A crank weight that drives a transfer switch swings 110° between two dead stops, and one part, needed 3,000 times a year, must provide both stops and the weight's outer bearing. With the weight's axis and outer face as datum, x outward and, seen from the weight, y to the right and z up, it holds a 15 mm bush on the axis and is struck by two hardened 10 mm pins, one arriving clockwise at (y, z) = (9.8, −13.9) and one anticlockwise at (−14.8, 14.8), each with an estimated 13 kN; beside the weight only x = 3.0 to 7.3 mm is free. It stands on a steel floor at z = −55 that has M6 bolt places at (x, y) = (−8.5, −34) and (−1, 34) and 5 mm dowels at (−8.5, 10) and (−12.5, 36), and a solenoid limits its foot to x = −18.5 and y = 43.

The blow decides this part. A round pin on a flat edge would touch along a line, so each stop is hollowed 2 mm deep to the pin's radius and bears over 8 mm. In 3 mm plate that gives 13,000/(8 × 3) = 540 MPa. Mild steel would not bear it, and even 4 mm, about all the room there is, would still see 406 MPa. Wear plate of 450 HB does.

The plate is laser cut and bent into an upright and a foot. Bush seat and dowel holes are reamed after bending, so that the bend can't shift them. It is zinc plated, then baked to drive out hydrogen. The bend's inside radius is 7.5 mm, because plate of 450 HB wants at least 2.5 times its thickness, bent across the rolling direction; at 6 mm, twice the plate, it may crack. The bend ends 4.5 mm from the front bolt's centre, where even a cap screw's 10 mm head overlaps it by 0.5 mm. So that bolt is a cap screw, on a seat spot-faced to 11 mm after bending, which takes less than 0.1 mm off the bend. The wider bend also costs the neck described below 1.5 mm of its width.

A blow on the upper stop turns the bracket with 13 kN × 21 mm = 273 N m. The rear bolt holds this 76 mm from the foot's front edge, with about 3.6 kN. The foot is therefore flared to 24.5 mm, which leaves a 12.3 mm neck beside the bend's relief. Two dowels take the sideways blow off the bolts.

The model, in OpenSCAD:

```openscad
// Stop bracket. Outer bearing of the weight. The pin that arrives clockwise rests on its slanted edge, the other one on its horn.
// It is placed as in the switch: the weight's axis is at y = 24, z = 115 and its outer face at x = -131.5, and x points inward, against the brief's.

$fn = 96;
EPS = 0.01;

PLATE = 3;
PLAY = 0.2;
RUN = 0.05;  // by which the radius of a stop's seat exceeds its pin's
CLEAR = 6.6;  // M6

function polar(radius, angle, centre = [0, 0]) = centre + radius * [cos(angle), sin(angle)];

BASE_TOP = 57;
CRANK = [24, 115];
THROW = 55;  // half of the weight's swing
CRANK_R = 17;
STUD_R = 21;
WEIGHT_ANGLE = 25;
CRANK_PIN = polar(CRANK_R, -THROW, CRANK);
STUD_THROWN = polar(STUD_R, WEIGHT_ANGLE + 2 * THROW, CRANK);
CRANK_PIN_D = 10;
WEIGHT_SHAFT_D = 11;
STUD_COLLAR = 10;
FRAME_X = [-138, -89];
FRAME_Y = [-18, 146];
FRAME_TOP = BASE_TOP + PLATE;
BRACKET_X = FRAME_X[0];
BRACKET_R = 11.5;
BRACKET_FOOT = 21;
BRACKET_END = 66;
BRACKET_BEND = 2.5 * PLATE;  // inside radius, across the rolling direction; plate of 450 HB may crack if bent tighter
BRACKET_FRONT = 104;
HORN_Y = -3;
BRACKET_KNEE = 112;
STOP_FACE = [10, 46];  // each stop lies square to its pin's path, between these radii
HORN_FACE = [10, 28];
STOP_SEAT = 2;  // each stop is hollowed to its pin, to spread the blow
BRACKET_BOLTS = [[-123, -10], [-130.5, 58]];
BRACKET_SEAT = 11;  // spot face for the front bolt, a cap screw whose head reaches the bend
BRACKET_TAIL = 24.5;
BRACKET_FLARE = [34, 42];  // the foot widens before the bend's relief, where it carries the rear bolt's pull
BRACKET_DOWELS = [[-123, 34], [-119, 60]];  // they line up the weight's bushes, and take the stops' blows off the bolts
BRACKET_DOWEL = [5, 10];
CRANK_BUSH = [WEIGHT_SHAFT_D, 15, 21, 3.3];
YOKE_TOP = 147;

// Points of the arc that rounds corner p between its neighbours a and b.
function corner(a, p, b, r) =
    let (u = (a - p) / norm(a - p),
         v = (b - p) / norm(b - p),
         half = acos(u * v) / 2,
         centre = p + (u + v) / norm(u + v) * r / sin(half),
         start = p + u * r / tan(half) - centre,
         end = p + v * r / tan(half) - centre,
         from = atan2(start[1], start[0]),
         sweep = (atan2(end[1], end[0]) - from + 540) % 360 - 180,
         steps = max(2, ceil($fn * abs(sweep) / 360)))
    [for (i = [0 : steps]) polar(r, from + sweep * i / steps, centre)];

function xy(p) = [p[0], p[1]];

// Polygon with round corners; a point's third number is its own radius.
module profile(points) {
    n = len(points);
    polygon([
        for (i = [0 : n - 1])
            let (p = points[i])
            each len(p) > 2
                ? corner(xy(points[(i + n - 1) % n]), xy(p), xy(points[(i + 1) % n]), p[2])
                : [p]
    ]);
}

// Drawn in (y, z); it extrudes toward +x.
module side(x, length) {
    translate([x, 0, 0]) rotate([90, 0, 90]) linear_extrude(length) children();
}

// Drawn in (x, z); it extrudes toward -y.
module front(y, length) {
    translate([0, y, 0]) rotate([90, 0, 0]) linear_extrude(length) children();
}

module circles(points, diameter) {
    for (p = points) translate(p) circle(d = diameter);
}

edge = BRACKET_X + BRACKET_FOOT;
tail = BRACKET_X + BRACKET_TAIL;
flat = BRACKET_X + BRACKET_BEND + PLATE + PLAY;
near = polar(CRANK_PIN_D / 2 - STOP_SEAT, -THROW - 90, polar(STOP_FACE[0], -THROW, CRANK));
far = polar(CRANK_PIN_D / 2 - STOP_SEAT, -THROW - 90, polar(STOP_FACE[1], -THROW, CRANK));
thrown = WEIGHT_ANGLE + 2 * THROW;
root = polar(STUD_COLLAR / 2 - STOP_SEAT, thrown + 90, polar(HORN_FACE[0], thrown, CRANK));
horn = polar(STUD_COLLAR / 2 - STOP_SEAT, thrown + 90, polar(HORN_FACE[1], thrown, CRANK));

// Bent strip: upright wall and foot.
module strip() {
    front(far[0] + EPS, far[0] - FRAME_Y[0] + 2 * EPS)
        profile([
            [BRACKET_X, YOKE_TOP],
            [BRACKET_X, FRAME_TOP, BRACKET_BEND + PLATE],
            [edge, FRAME_TOP],
            [edge, FRAME_TOP + PLATE],
            [BRACKET_X + PLATE, FRAME_TOP + PLATE, BRACKET_BEND],
            [BRACKET_X + PLATE, YOKE_TOP]
        ]);
}

// Outline of the wall, with the bush's hole and the seats of both stops.
module outline() {
    difference() {
        union() {
            profile([
                [FRAME_Y[0], FRAME_TOP - EPS],
                [far[0], FRAME_TOP - EPS],
                far,
                near,
                root,
                [horn[0], horn[1], 1],
                [HORN_Y, horn[1], 3],
                [HORN_Y, BRACKET_KNEE, 3],
                [FRAME_Y[0], BRACKET_FRONT, 3]
            ]);
            circles([CRANK], 2 * BRACKET_R);
        }
        circles([CRANK], CRANK_BUSH[1]);
        circles([polar(RUN, 90 - THROW, CRANK_PIN)], CRANK_PIN_D + 2 * RUN);
        circles([polar(RUN, thrown - 90, STUD_THROWN)], STUD_COLLAR + 2 * RUN);
    }
}

// Rear of the foot, with the bend's relief.
module rear_foot() {
    translate([0, 0, FRAME_TOP]) linear_extrude(PLATE)
        difference() {
            profile([
                [flat, BRACKET_FLARE[0]],
                [edge, BRACKET_FLARE[0]],
                [tail, BRACKET_FLARE[1]],
                [tail, BRACKET_END, 2],
                [BRACKET_X, BRACKET_END, 2],
                [BRACKET_X, far[0] + PLATE],
                [flat, far[0] + PLATE]
            ]);
            circles([[flat, far[0] + PLATE / 2]], PLATE);
        }
}

difference() {
    union() {
        intersection() {
            strip();
            side(BRACKET_X - EPS, BRACKET_FOOT + 2 * EPS) outline();
        }
        rear_foot();
    }
    translate([0, 0, FRAME_TOP - EPS]) linear_extrude(PLATE + 2 * EPS) {
        circles(BRACKET_BOLTS, CLEAR);
        circles(BRACKET_DOWELS, BRACKET_DOWEL[0]);
    }
    translate([0, 0, FRAME_TOP + PLATE - EPS]) linear_extrude(PLATE)
        circles([BRACKET_BOLTS[0]], BRACKET_SEAT);
}
```
